Each drive wheel of an indoor robot has its axle in its own bearings inside a housing block, and this part holds the gear motor on that block in line with the axle; it carries the 0.8 kg motor and a reaction of up to 5 N m, but no wheel load. Measured from the axle's line, the block's 60 x 46 mm face has M4 threads at (±23, ±15) mm and two pressed-in 3 mm dowels at (±24, 0), 4 mm proud, whose spacing scatters a little. The gearhead is 42 mm across, with a 22 mm centring boss 2 mm high, four M4 threads on a 32 mm circle and a 20 mm shaft that must reach at least 14.5 mm past the block's face; 300 are needed a year.

The job is alignment, since the forces are small: 5 N m on four screws 27.5 mm out is 45 N each. A flat plate does it, laser-cut from 4 mm aluminium, 60 x 44 mm. That thickness sinks the M4 heads, 2.5 mm deep, and leaves 16 mm of shaft beyond the block's face.

The fits are not left to the laser. A reamed 22 mm pilot centres the gearhead. One dowel enters a 3.02 mm hole and fixes the position. The other enters a milled slot, 3.02 x 5 mm, lying along the line between the dowels, so it stops rotation but accepts the scatter in their spacing.

The motor's screws are countersunk on the block's side so that the plate lies flat there. The screws into the block have their heads on the motor's side and clear the gearhead by 3 mm.

The model, in CadQuery:

```python
"""Motor flange. Its reamed pilot sets the gearhead on the axle's line: one dowel locates it in a hole, and the other clocks it in a slot.
The axle's line is the z axis, and z counts from the robot's middle out toward the wheel: the gearhead's face lies at 118, the block's at 122."""

import cadquery as cq

CLEARANCE = {3: 3.4, 4: 4.5, 5: 5.5, 6: 6.6, 8: 9}  # ISO 273 medium
WHEEL_MOTOR = {"boss": 22, "circle": 32, "screw": 4}
MOTOR_FACE = 118
BLOCK_IN = 122
BLOCK_W = 60
BLOCK_H = 46
BLOCK_R = 3
BLOCK_BOLTS = (23, 15)
DOWEL_D = 3
DOWEL_X = 24
DOWEL_PLAY, DOWEL_SLOT_L = 0.02, 5  # the dowels are tight in the block, and slip into the flange

flange = (
    cq.Workplane("XY", origin=(0, 0, MOTOR_FACE))
    .rect(BLOCK_W, BLOCK_H - 2)
    .extrude(BLOCK_IN - MOTOR_FACE)
    .edges("|Z")
    .fillet(BLOCK_R)
)

flange = (
    flange.faces(">Z")
    .workplane(origin=(0, 0, BLOCK_IN))
    # dowel slot
    .pushPoints([(-DOWEL_X, 0)])
    .slot2D(DOWEL_SLOT_L, DOWEL_D + DOWEL_PLAY)
    .cutThruAll()
    # countersunk (ISO 10642) motor screws
    .polarArray(WHEEL_MOTOR["circle"] / 2, 45, 360, 4)
    .cskHole(CLEARANCE[WHEEL_MOTOR["screw"]], 2 * 1.12 * WHEEL_MOTOR["screw"], 90)
    # flange screws
    .rarray(2 * BLOCK_BOLTS[0], 2 * BLOCK_BOLTS[1], 2, 2)
    .hole(CLEARANCE[4])
    # reamed pilot
    .pushPoints([(0, 0)])
    .hole(WHEEL_MOTOR["boss"])
    # reamed dowel hole
    .pushPoints([(DOWEL_X, 0)])
    .hole(DOWEL_D + DOWEL_PLAY)
)

result = flange
```
